A motor's angle is read by a chip that looks at a small magnet on the end of the motor's shaft. Your part carries that magnet and keeps it centred.

Take the shaft's end face as datum. The shaft is hollow, 12 mm inside and 15 mm outside, and turns at up to 1,890 rpm in both directions. The magnet is a disc of 6 × 2.5 mm, magnetised across its diameter. Its outer face must stand 3.5 mm beyond the datum, on the shaft's axis within 0.1 mm. Up to 2.5 mm beyond the datum a fixed hole of 15.06 mm surrounds the shaft's end, and from there one of 20 mm.

The only loads are the magnet's own weight and the shocks of walking. The motor runs warm, in dry air. Twenty are needed a year.

Centring and a non-magnetic body decide this part. Steel round the magnet would draw its field away from the chip, so I turn it from aluminium, with spigot and pocket true to one axis.

A spigot of 11.96 mm enters the hollow shaft by 4 mm. A 14 mm collar, which clears the fixed hole by 0.5 mm all round, rests on the shaft's end and sets the height. The pocket is 6.05 mm wide and 1.5 mm deep, with its floor 1 mm beyond the datum. The 2.5 mm magnet then ends at 3.5 mm, and 1 mm of it stands free toward the chip.

Both fits leave a thin gap for glue. At the drawn sizes they add up to 0.02 + 0.025 = 0.045 mm of offset. Spigot and pocket are turned to ±0.02 mm on the diameter, which can add another 0.02 mm. Of the 0.1 mm allowed, 0.035 mm is then left for the tolerances of the shaft's bore and the magnet. Glue is enough, as nothing but the magnet hangs on the joint.

The part in FreeCAD (millimetres):

```python
"""Magnet holder. Centres the encoder's magnet on the motor's hollow shaft.

Z runs along the shaft's axis toward the chip; the shaft's end face, the datum, lies at z = 52.
"""

import FreeCAD as App
import Part
from FreeCAD import Vector

MOTOR_SHAFT_END = 52
MAGNET, MAGNET_W = (6, 2.5), 53
LEAD = 0.3  # lead-in chamfers


def section(profile):
    """Half of a turned piece, from its (r, z) corners."""
    points = [Vector(r, 0, z) for r, z in profile]
    return Part.Face(Part.makePolygon(points + points[:1]))


def lead_in(r, z, way):
    """A chamfered end of a shaft at z; way is the side on which the shaft lies."""
    ends = [(r - LEAD, z), (r, z + way * LEAD)]
    return ends if way > 0 else ends[::-1]


HUB_PILOT = 12
HOLDER_R, HOLDER_SPIGOT_R, HOLDER_END = 7, HUB_PILOT / 2 - 0.02, MAGNET_W + 1.5
HOLDER_OUT = [*lead_in(HOLDER_SPIGOT_R, MOTOR_SHAFT_END - 4, 1), (HOLDER_SPIGOT_R, MOTOR_SHAFT_END), (HOLDER_R, MOTOR_SHAFT_END), *lead_in(HOLDER_R, HOLDER_END, -1)]
HOLDER_IN = [(0, MAGNET_W), ((MAGNET[0] + 0.05) / 2, MAGNET_W), ((MAGNET[0] + 0.05) / 2, HOLDER_END)]
profile = [(0, HOLDER_OUT[0][1]), *HOLDER_OUT, *HOLDER_IN[::-1]]

piece = section(profile).revolve(Vector(0, 0, 0), Vector(0, 0, 1), 360)

result = piece
Part.show(result)
```
